This is the cover and backbone of a floor robot's sweeping deck; 1,500 a year. Measure from the axis of its 70 mm brush roller, 35 mm above the floor.

- End plates: inner faces 250 right and 274 left of the robot's middle.
- Lift bracket: 100 × 32, seated 45 above the axis, centred 10 behind it.
- Two side brush arms: upright ends 44 wide, 40 ahead, centred 245 left and right. Each brings 0.6 kg, 95 further forward.
- Litter drawer: slides out to the left; from 41 to 81.5 behind, 22.5 below to 40.5 above. Under it is a stud, 8 across and 1.3 deep, 250 left and 61 behind.
- Rubber ramp: needs an upright face 38.5 behind, from 21 to 10 below.
- Dust tube: 22.4 bore, 110 left, 62 behind, on top.

Wet grit throughout.

All the neighbours lie along one constant section, so one sheet with four parallel bends can serve them. I use 1.52 mm 304 stainless, lasered and bent, 524 mm long to fit between the end plates. It can be welded to them, and wet grit won't rust it through a chipped coat.

The front wall stands 40 mm ahead of the axis and clears the bristles by 3.5 mm. The right brush arm's end reaches 17 mm past the sheet, which leaves 27 mm to weld. That is enough: 0.6 kg at 95 mm is 0.56 N m, which bends a 27 mm strip of the wall to 54 MPa, and 304 yields at about 210. The roof lies level at 45 mm for the lift bracket. The rear wall drops behind the drawer and folds forward under it, then up again. That makes a runner for the drawer, and its lip is the face for the rubber ramp; it also stiffens the open lower edge. The runner's underside lies 11 mm off the floor while the bristles stand straight.

An 8.6 mm hole in the runner catches the drawer's stud. The roof leaves 3 mm above the drawer, so it can be lifted until the stud clears the hole, and drawn out. A 22 mm hole opens into the dust tube.

CAD program (FreeCAD, mm):

```python
"""Sweep hood. The roller's axis lies at y = 0, z = 53; x runs to the left from the robot's middle, y to the rear."""

import math
import FreeCAD as App
import Part
from FreeCAD import Vector

THIN = 1.52
DECKS = {"sweep": dict(y=-200, hood=(-40, 84), knobs=(-28, 28)), "scrub": dict(y=145, hood=(-42, 42), knobs=(-28, 28))}
HOOD_X = (-250, 274)
HOOD_Z = (36, 98)
BIN_Z = (29 + THIN, 93.5)
BIN_STUD = (8, 1.3)
BIN_STUD_AT = (250, 61)
RUNNER_Y, RUNNER_Z = 38.5, 43  # the hood's lower edge is folded into a runner for the drawer
DUST_PORT = (110, 62)


def outline(x, *corners):
    """A face at x through corners (y, z, radius)."""
    spots = [Vector(x, y, z) for y, z, r in corners]
    ends, arcs = [], []
    for k, (p, (y, z, r)) in enumerate(zip(spots, corners)):
        a = (spots[k - 1] - p).normalize()
        b = (spots[(k + 1) % len(spots)] - p).normalize()
        half = a.getAngle(b) / 2
        start, end = p + a * (r / math.tan(half)), p + b * (r / math.tan(half))
        ends.append((start, end))
        if r:
            middle = p + (a + b).normalize() * (r / math.sin(half) - r)
            arcs.append(Part.Arc(start, middle, end).toShape())
        else:
            arcs.append(None)
    edges = []
    for k, arc in enumerate(arcs):
        edges.append(Part.LineSegment(ends[k - 1][1], ends[k][0]).toShape())
        if arc:
            edges.append(arc)
    return Part.Face(Part.Wire(edges))


def strip(x, points, thickness):
    """The section of a sheet with square bends: points run along one face, and the metal lies to their left."""
    radius, spots = thickness, [Vector(x, y, z) for y, z in points]
    ways = [(b - a).normalize() for a, b in zip(spots, spots[1:])]
    near, far = [], []
    for p, a, b in zip(spots, ways[:1] + ways, ways + ways[-1:]):
        turn = round(a.cross(b).x)
        q = p + Vector(1, 0, 0).cross(a + b if turn else a) * thickness
        near.append((p.y, p.z, {0: 0, 1: radius + thickness, -1: radius}[turn]))
        far.append((q.y, q.z, {0: 0, 1: radius, -1: radius + thickness}[turn]))
    return outline(x, *near, *far[::-1])


def hood(section):
    """A hood from one end plate to the other."""
    return strip(HOOD_X[0], section, THIN).extrude(Vector(HOOD_X[1] - HOOD_X[0], 0, 0))


y0, y1 = DECKS["sweep"]["hood"]
part = hood([(RUNNER_Y, RUNNER_Z), (RUNNER_Y, BIN_Z[0] - THIN), (y1, BIN_Z[0] - THIN), (y1, HOOD_Z[1]), (y0, HOOD_Z[1]), (y0, HOOD_Z[0])])
part = part.cut(Part.makeCylinder(22 / 2, 10, Vector(*DUST_PORT, HOOD_Z[1] - 5)))
part = part.cut(Part.makeCylinder((BIN_STUD[0] + 0.6) / 2, THIN + 2, Vector(*BIN_STUD_AT, BIN_Z[0] - THIN - 1)))

result = part
Part.show(result)
```
